- Holds one landing leg under the body of a 10.5 kg drone; 240 a year.
- Datum: a point on the body's flat underside, where the leg's axis meets it. Y outboard, mm.
- Underside: a 1.9 mm plate with 3.4 holes at x = ±8, y = −16.5 and 20. Screws come from above.
- Leg: aluminium tube, 19.05 × 0.7, splayed outward by 17.5°. Its end lies 6 down the axis, and a 3.2 hole crosses it along X at 18.
- A hard landing pushes up with 77 N at the foot, 429 down the axis.
- The leg must be replaceable with hand tools, in the field.

The foot is 429 × sin 17.5° = 129 mm outboard, so a hard landing brings 77 × 0.129 = 9.9 N m to the plate. Between screw rows 36.5 mm apart that is 272 N, or 136 N on each of the two inboard screws. M3 threads in a 5 mm aluminium flange hold that, so I mill flange and socket in one piece from 6061-T6.

The flange is 25 mm wide and reaches 3.5 to 4 mm past the screws' centres at its ends.

The socket is a 25 mm square block along the splayed axis. Its 19.15 mm bore leaves 2.9 mm of wall, and grips the leg over 21 mm, from its end to the mouth. A small lead-in helps the tube in. One cross bolt at 18 mm keeps the leg from dropping out or turning, and is all that has to come out here to free it. Fillets of 3.5 mm ease the corners where block meets flange.

The model, in OpenSCAD:

```openscad
// Leg socket.

$fn = 96;
eps = 0.01;

M3 = 3;
M3_CLOSE = 3.2;
LEAD_IN = 0.4;
CORNER = 3.5;  // inside corners, where the block meets the flange
SPLAY = 17.5;
LEG_START = 6;
LEG_BOLT = 18;
SOCKET_W = 25;
SOCKET_L = 27;
SOCKET_BORE = 19.15;
FLANGE_T = 5;
FLANGE = [-20, 24];
SOCKET_ROW = 8;
SOCKET_ENDS = [-16.5, 20];

function polar(radius, angle, across = 0) =
    [radius * cos(angle) - across * sin(angle), radius * sin(angle) + across * cos(angle)];

// A point given down and outside the leg's axis, in the socket's end view.
function on_leg(down, out) = polar(down, SPLAY - 90, out);

half = SOCKET_W / 2;
slope = tan(SPLAY);
root = [for (s = [-1, 1]) [FLANGE_T * slope + s * half / cos(SPLAY), -FLANGE_T]];

module side() {
    difference() {
        offset(r = -CORNER) offset(delta = CORNER)
            polygon([
                [FLANGE[0], 0], [FLANGE[0], -FLANGE_T], root[0],
                on_leg(SOCKET_L, -half), on_leg(SOCKET_L, half), root[1],
                [FLANGE[1], -FLANGE_T], [FLANGE[1], 0]
            ]);
        translate(on_leg(LEG_BOLT, 0))
            circle(d = M3_CLOSE);
    }
}

// The leg's bore, with a lead-in at its mouth.
module bore() {
    r = SOCKET_BORE / 2;
    rotate_extrude()
        polygon([
            [0, -SOCKET_L - eps],
            [r + LEAD_IN + eps, -SOCKET_L - eps],
            [r, -SOCKET_L + LEAD_IN],
            [r, -LEG_START],
            [0, -LEG_START]
        ]);
}

module socket() {
    difference() {
        rotate([90, 0, 90])
            linear_extrude(SOCKET_W, center = true)
                side();
        rotate([SPLAY, 0, 0])
            bore();
        for (x = [-SOCKET_ROW, SOCKET_ROW], y = SOCKET_ENDS)
            translate([x, y, -FLANGE_T - 3])
                cylinder(d = M3, h = FLANGE_T + 3 + eps);
    }
}

socket();
```
